One conductor has to run from the top pad of a module's card down to the host board, in one position of a stacked SFP connector. Measured from the cage's rear face (x) and the board's top (z), its plated hole, 0.55 mm in diameter, is at x 2.05, and the card, 1.0 mm thick, has its middle at z 16.1. It touches the pad at x 22, 0.2 mm to the -y side of the hole's line, with 0.5 to 1 N. A resin body 0.8 mm thick holds it up to x 12.0; beyond that it is free, and from x 22.65 its tip stands in a groove 0.4 mm wide whose floor is 1.5 mm above the card's middle. The next conductor rises at x 4.55 and turns forward at z 15.2. It carries 0.5 A with less than 30 °C rise, is pressed in without solder, and sees repeated module swaps. Quantity: 1.5 million a year.

A spring that also conducts and grips its hole can be one strip of 0.25 mm phosphor bronze, cut in a high-speed progressive die and plated with gold over nickel.

The trace is 0.7 mm wide, rises at x 2.05 and turns forward at z 17.0, well clear of its neighbour. The free beam bends in the strip's own plane, so the die sets its stiffness. It is 10 mm long to the contact point and tapers from 0.7 to 0.5 mm. The card lifts it 0.38 mm, which gives about 0.6 N and 6 x 0.6 x 10 / (0.25 x 0.7²) = 294 MPa at the root. A small joggle moves it the 0.2 mm aside. The point is rounded to 0.5 mm for the card, and the tip is bevelled to stay off the groove's floor.

The tail is a needle eye 0.65 mm wide, which closes by 0.16 in the hole. At about 26 milliohms, 0.5 A makes only 6.5 mW.

The model, in FreeCAD:

```python
"""Contact A4."""

from math import cos, radians, sin

import FreeCAD as App
import Part
from FreeCAD import Vector

HEIGHT = 22.55
T = 0.25
PLAY = 0.05
PORT_H = 8.95
FLOOR = 0.5  # floor of the lower port
MID = (FLOOR + HEIGHT - T) / 2  # the two ports mirror each other about this height
DECK = MID - FLOOR - PORT_H  # from there to either port
SLOT_Z = DECK + 2.75
PITCH = 0.8
STAGGER = 0.2
WAFER_X = 12.0
WAFER_Z = 0.1
CONTACT_T, TRACE_W, TRACE_R = 0.25, 0.7, 0.6
BEAM_Z, HEAD_Z, POINT_Z, TIP_Z = 0.9, 0.4, 0.1, 0.6  # from the card's middle: it lifts each beam 0.38, with 0.6 N
HEAD_X, HEAD_W, POINT_X, POINT_R, TIP_X, TIP_W = 20.3, 0.5, 22.0, 0.5, 23.4, 0.2  # the bevelled tip clears its groove's floor with the card against the slot's wall
JOGGLE_X, JOGGLE_ANGLE = 14.4, 20
TAIL_X, TAIL_L, TAIL_W = 2.05, 1.95, 0.65  # needle eye for a plated hole of 0.55

card = MID + SLOT_Z  # height of the card
x, z = TAIL_X, card + BEAM_Z  # where the trace turns from its drop into its run
knee = TRACE_R + TRACE_W / 2
stem, web, swell, eye = 0.56 * TAIL_W, 0.31 * TAIL_W, 0.42 * TAIL_L, 0.28 * TAIL_L


def tangent_arc(start, tangent, end):
    """Edge of the arc that leaves start along tangent and stops at end."""
    chord = end - start
    way = Vector(tangent).normalize() + Vector(chord).normalize()
    middle = start + way * (chord.Length / way.dot(way))
    return Part.Arc(start, middle, end).toShape()


def upright(points):
    """Edges through points (x, z) on the near side of the blank."""
    return Part.makePolygon([Vector(px, -PITCH, pz) for px, pz in points]).Edges


def ellipse(half_width, half_height):
    """Elliptic bar through the blank, centred on the pin's swell."""
    center = Vector(x, -PITCH, -swell)
    curve = Part.Ellipse(center + Vector(0, 0, half_height), center + Vector(half_width, 0, 0), center)
    return Part.Face(Part.Wire(curve.toShape())).extrude(Vector(0, 2 * PITCH, 0))


# One strip from the card's pad to the board; its beam tapers from the wafer to the head.
outside = upright([
    (x - stem / 2, stem / 2 - TAIL_L),
    (x - stem / 2, 0),
    (x - TRACE_W / 2, WAFER_Z),
    (x - TRACE_W / 2, z - knee),
])
beam = upright([
    (x + knee, z + TRACE_W / 2),
    (WAFER_X, z + TRACE_W / 2),
    (HEAD_X, card + HEAD_Z + HEAD_W),
    (POINT_X, card + POINT_Z + HEAD_W),
    (TIP_X, card + TIP_Z + TIP_W),
    (TIP_X - TIP_W, card + TIP_Z),
    (POINT_X, card + POINT_Z),
    (HEAD_X, card + HEAD_Z),
    (WAFER_X, z - TRACE_W / 2),
    (x + knee, z - TRACE_W / 2),
])
inside = upright([
    (x + TRACE_W / 2, z - knee),
    (x + TRACE_W / 2, WAFER_Z),
    (x + stem / 2, 0),
    (x + stem / 2, stem / 2 - TAIL_L),
])
outer_knee = tangent_arc(
    Vector(x - TRACE_W / 2, -PITCH, z - knee), Vector(0, 0, 1), Vector(x + knee, -PITCH, z + TRACE_W / 2)
)
inner_knee = tangent_arc(
    Vector(x + knee, -PITCH, z - TRACE_W / 2), Vector(-1, 0, 0), Vector(x + TRACE_W / 2, -PITCH, z - knee)
)
end = tangent_arc(
    Vector(x + stem / 2, -PITCH, stem / 2 - TAIL_L),
    Vector(0, 0, -1),
    Vector(x - stem / 2, -PITCH, stem / 2 - TAIL_L),
)
outline = Part.Wire(outside + [outer_knee] + beam + [inner_knee] + inside + [end])
blank = Part.Face(outline).extrude(Vector(0, 2 * PITCH, 0))
bends = [
    edge for edge in blank.Edges
    if edge.BoundBox.XMin > POINT_X - PLAY and edge.BoundBox.XMax < POINT_X + PLAY
]
blank = blank.makeFillet(POINT_R, bends)

# Press-fit pin: only neck and eye enter the hole.
blank = blank.fuse(ellipse(TAIL_W / 2, swell)).removeSplitter()
blank = blank.cut(ellipse(TAIL_W / 2 - web, eye))

# The joggle steps the strip aside by STAGGER.
slant = radians(JOGGLE_ANGLE)
inner, outer = 2 * CONTACT_T, 3 * CONTACT_T
slope = (STAGGER - (inner + outer) * (1 - cos(slant))) / sin(slant)
along = Vector(1, 0, 0)
ramp = Vector(slope * cos(slant), -slope * sin(slant), 0)
wide = Vector(outer * sin(slant), -outer * (1 - cos(slant)), 0)
tight = Vector(inner * sin(slant), -inner * (1 - cos(slant)), 0)

a1 = Vector(JOGGLE_X, CONTACT_T / 2, -HEIGHT)
a2 = a1 + wide
a3 = a2 + ramp
a4 = a3 + tight
b1 = Vector(JOGGLE_X, -CONTACT_T / 2, -HEIGHT)
b2 = b1 + tight
b3 = b2 + ramp
b4 = b3 + wide

edges = [
    tangent_arc(a1, along, a2),
    Part.LineSegment(a2, a3).toShape(),
    tangent_arc(a3, ramp, a4),
]
edges += Part.makePolygon([a4, a4 + along * TIP_X, b4 + along * TIP_X, b4]).Edges
edges += [
    tangent_arc(b3, ramp, b4),
    Part.LineSegment(b3, b2).toShape(),
    tangent_arc(b1, along, b2),
]
edges += Part.makePolygon([
    b1,
    Vector(0, -CONTACT_T / 2, -HEIGHT),
    Vector(0, CONTACT_T / 2, -HEIGHT),
    a1,
]).Edges
strip = Part.Face(Part.Wire(edges)).extrude(Vector(0, 0, 2 * HEIGHT))

result = blank.common(strip)
Part.show(result)
```
